Datum: foot of the rear edge, on the carrier's steel floor plate; x forward, z up.

- Two of these carry a screen mast over a laser scanner, one on each side of it.
- On top, at z = 119: a cross tube from x = −6 to 24, then the mast's 10 mm steel seat from x = 24 to 140.
- Behind: a 2 mm steel partition against the rear edge.
- Scanner: centre at x = 84, 72 mm to the side of this piece's middle plane. Its beam, at z = 54, must see at least 14° behind the crosswise line.
- A plastic sheet lies at z = 86 to 92. Its slot for this piece is 9 mm wide and ends at x = 94.
- Load: 167 N m fore and aft from the mast, on each piece.
- Dry, indoors.
- 240 a year.

The scanner's view sets the outline. The upright is 64 mm long, so its front edge stays 20 mm behind the scanner's centre, and the beam clears its outer corner at 14.9°. Above the beam an arm reaches 70 mm further forward, under the mast's seat.

The arm is 38 mm deep at its root and 10 mm at its tip. The slope also lets it pass the slot in the plastic sheet. In 6 mm plate the root has a section modulus of 6 × 38² / 6 = 1,444 mm³. The whole 167 N m gives 116 MPa there, with no help counted from the seat welded on top; S235 yields at about twice that.

The inner corner, where the stress gathers, has a 10 mm radius. The piece is a flat laser cutting, the same for left and right, and is welded along its foot and top and to the partition.

The part in OpenSCAD (millimetres):

```openscad
// Mast knee. Its upright back edge lies along y from the origin; the arm points to -x.

$fn = 96;
eps = 0.01;

DECK_Z = 290;
CHASSIS_Z = 130;
CHASSIS_T = 6;
DECK_T = 5;
FLOOR_Z = CHASSIS_Z + CHASSIS_T;
RAIL_TOP = DECK_Z - DECK_T;
TUBE = 30;
RAIL_Z = RAIL_TOP - TUBE;
KNEE_T = 6;
KNEE_FOOT = 64;
KNEE_ARM = 70;
KNEE_ROOT = 38;
KNEE_TIP = 10;
SHORT_POST_L = RAIL_Z - FLOOR_Z;

top = SHORT_POST_L;
reach = KNEE_FOOT + KNEE_ARM;

module outline() {
    offset(r = -KNEE_TIP) offset(delta = KNEE_TIP)
        polygon([
            [0, 0],
            [0, top],
            [-reach, top],
            [-reach, top - KNEE_TIP],
            [-KNEE_FOOT, top - KNEE_ROOT],
            [-KNEE_FOOT, 0]
        ]);
}

module knee() {
    linear_extrude(KNEE_T) outline();
}

knee();
```
